Each bottom corner of a purge station's welded frame needs a plate that takes a levelling foot and a castor, 120 plates a year for left and right corners alike. Measured from the frame's outer corner, across and then in depth, a 38.1 mm square post stands at 19, 19 mm and 38.1 mm wide sills run along both outer edges; the foot's M12 stud, pitch 1.75 mm, comes up at 15.8, 48.8 mm under the side sill, which has a 14 mm hole to let it in, and the castor is held by four M6 screws on a 42 mm square round 94.8, 83.8 mm. The castor's wheel trails by 22 mm in any direction, and foot or wheel carries up to 486 N when the loaded 99 kg station rocks onto two of them; the post's inside must drain through the plate.

Thread length sets the thickness. At 9.53 mm the plate gives the M12 foot 5.4 turns, so the foot can be wound up and down in the plate itself; a 4.76 mm plate would leave 2.7.

Bending is then mild. With the wheel trailing inward, the load stands 79 mm from the side sill: 486 x 79 = 38,400 N mm over 125 x 9.53² / 6 = 1,890 mm³ is 20 MPa, even if the other sill helped nothing.

The plate is 125 mm square, which leaves 9.2 mm from the outermost castor screw's centre to the edge. It is laser cut from S235, which welds to the sills, then drilled and tapped. All holes go right through, so one part fits all four corners: it is simply turned over for the opposite hand. A 10 mm hole under the post's centre drains the tube and vents it during welding. The corners have the tube's 3 mm radius.

CAD program (build123d, mm):

```python
"""Foot plate."""

from build123d import *

X, Y, Z = Vector(1, 0, 0), Vector(0, 1, 0), Vector(0, 0, 1)
HERE = Location()
CUT = Mode.SUBTRACT
BOTH = (-1, 1)


def seat(point, out, across=None):
    """A place whose z points out of a face."""
    return Plane(point, x_dir=across if across is not None else (Y if abs(Vector(out).X) > 0.9 else X), z_dir=out).location


def seats(points, out, on=HERE):
    return [on * seat(p, out) for p in points]


def square(half, z=0):
    return [(i * half, k * half, z) for i in BOTH for k in BOTH]


SHEET = 1.21
SLAB = 9.53
TUBE = 38.1
TUBE_R = 3
WIDTH = 700
DEPTH = 630
BOTTOM_Z = 80
SIDE_X = WIDTH / 2
FRAME_X = SIDE_X - SHEET
FRAME_Y = DEPTH / 2 - SHEET
FOOT_PLATE = 125
FOOT_PLATE_Z = BOTTOM_Z - SLAB
POST_DRAIN = 10
CORNERS = [(-1, -1), (1, -1), (-1, 1), (1, 1)]
FOOT_PLATES = [seat((i * FRAME_X, k * FRAME_Y, BOTTOM_Z - SLAB / 2), Z * i * k, X * -i) for i, k in CORNERS]
FOOT_X = 333
FOOT_Y = 265
FOOT_THREAD = 12
CASTOR_X = 254
CASTOR_HOLES = 21
CASTOR_Y = 230  # when the foot is wound right up, the wheel swivels clear of the 70 mm round plate under it that is anchored to the floor in use
FOOT_NUTS = seats([(i * FOOT_X, k * FOOT_Y, FOOT_PLATE_Z) for i, k in CORNERS], -Z)
CASTORS = [Pos(i * CASTOR_X, k * CASTOR_Y, FOOT_PLATE_Z) for i, k in CORNERS]
CASTOR_SCREWS = [q for p in CASTORS for q in seats(square(CASTOR_HOLES, -3), -Z, p)]


def rod(d, z0, z1, mode=Mode.ADD, at=HERE):
    with Locations(at * Pos(Z=(z0 + z1) / 2)):
        Cylinder(d / 2, abs(z1 - z0), mode=mode)


def outline(corners):
    """A sketch through corners (u, v) or (u, v, radius)."""
    with BuildSketch(mode=Mode.PRIVATE) as sketch:
        Polygon(*[c[:2] for c in corners], align=None)
        for c in corners:
            if len(c) > 2 and c[2]:
                fillet(sketch.vertices().sort_by_distance((c[0], c[1], 0))[0], c[2])
    return sketch.sketch


def oblong(x0, x1, y0, y1, r=0):
    return outline([(x0, y0, r), (x1, y0, r), (x1, y1, r), (x0, y1, r)])


def prism(sketch, z0, z1, mode=Mode.ADD, at=HERE):
    extrude(at * Pos(Z=min(z0, z1)) * sketch, abs(z1 - z0), dir=Plane(at).z_dir, mode=mode)


def drill(places, d, depth, home=HERE):
    """Holes into the faces at these places, for a piece that stands at home."""
    with Locations(*[home.inverse() * p * Pos(Z=-depth / 2) for p in places]):
        Cylinder(d / 2, depth, mode=CUT)


with BuildPart() as part:
    prism(oblong(0, FOOT_PLATE, 0, FOOT_PLATE, TUBE_R), -SLAB / 2, SLAB / 2)
    drill(FOOT_NUTS[:1], FOOT_THREAD, SLAB, FOOT_PLATES[0])
    drill(CASTOR_SCREWS[:4], 6, 15, FOOT_PLATES[0])
    rod(POST_DRAIN, -SLAB, SLAB, CUT, Pos(TUBE / 2, TUBE / 2))

result = part.part
```
